This shaft lets the drive carrier of a small towing vehicle rock by ±3°, so that both wheels stay on an uneven floor. It lies lengthwise, and stands still while the carrier's bushes turn on it.

From its middle, at each end:
- bronze bush, 20 mm bore, from 62 to 77 mm, in the carrier;
- fixed steel hanger, 20 mm bore, from 77.6 to 89.6 mm.

At one end a 5 mm keeper plate lies against the hanger's outer face. Its straight edge is 6 mm from the shaft's axis, and it must stop the shaft from sliding and turning. The shaft goes in endwise, after the carrier is in place.

The worst load on one bush is 2,200 N, across the shaft. Drive forces along it go through the bushes' flanges. Dry, dusty surroundings; 200 a year.

The motion is slow and small, and the bushes are bronze, so plain C45 will do without hardening. Bright bar is faced, slotted and ground centreless to 19.96 mm, which gives 0.04 mm of running play.

Between the middles of bush and hanger there are 14.1 mm. 2,200 N over that length bends the shaft with at most 31 N m, or 40 MPa. The diameter is ample.

For the keeper I mill one flat-bottomed slot, 5.4 mm wide, from 89.4 to 94.8 mm. Its floor is 6 mm from the axis, so the plate's edge stops rotation and the slot's walls stop sliding. The slot is outside the loaded length, so it weakens nothing that matters.

The shaft is 200 mm long, which leaves a 5.2 mm land beyond the slot. Both ends are chamfered by 1 mm, to find the four bores during assembly.

CAD program (build123d, mm):

```python
"""Rocking shaft."""

from functools import cache
from build123d import *

LUG_T = 12
LUG_Y = 62
END_PLAY = 0.6
BUSH_BORE = 20
BUSH_FLANGE_T = 3
HANGER_Y = LUG_Y + LUG_T + BUSH_FLANGE_T + END_PLAY
SHAFT_HALF_L = 100
KEEPER_T = 5
KEEPER_X = 6
RUN = 0.04


def block(x0, x1, y0, y1, z0, z1, mode=Mode.ADD):
    with Locations(((x0 + x1) / 2, (y0 + y1) / 2, (z0 + z1) / 2)):
        Box(abs(x1 - x0), abs(y1 - y0), abs(z1 - z0), mode=mode)


def turned(profile, mode=Mode.ADD):
    """Revolves (diameter, z) about the z axis."""
    with BuildSketch(Plane.XZ) as section:
        Polygon(*[(d / 2, z) for d, z in profile], align=None)
    revolve(section.sketch, axis=Axis.Z, mode=mode)


def solid_profile(profile):
    return [(0, profile[0][1]), *profile, (0, profile[-1][1])]


SHAFT_SLOT = (HANGER_Y + LUG_T - 0.2, HANGER_Y + LUG_T + KEEPER_T + 0.2)
SHAFT_PROFILE = [(BUSH_BORE - 2, -SHAFT_HALF_L), (BUSH_BORE - RUN, 1 - SHAFT_HALF_L), (BUSH_BORE - RUN, SHAFT_HALF_L - 1), (BUSH_BORE - 2, SHAFT_HALF_L)]


@cache
def make_rocking_shaft():
    with BuildPart() as shaft:
        turned(solid_profile(SHAFT_PROFILE))
        block(KEEPER_X, BUSH_BORE, -BUSH_BORE, BUSH_BORE, *SHAFT_SLOT, Mode.SUBTRACT)
    return shaft.part


result = make_rocking_shaft()
```
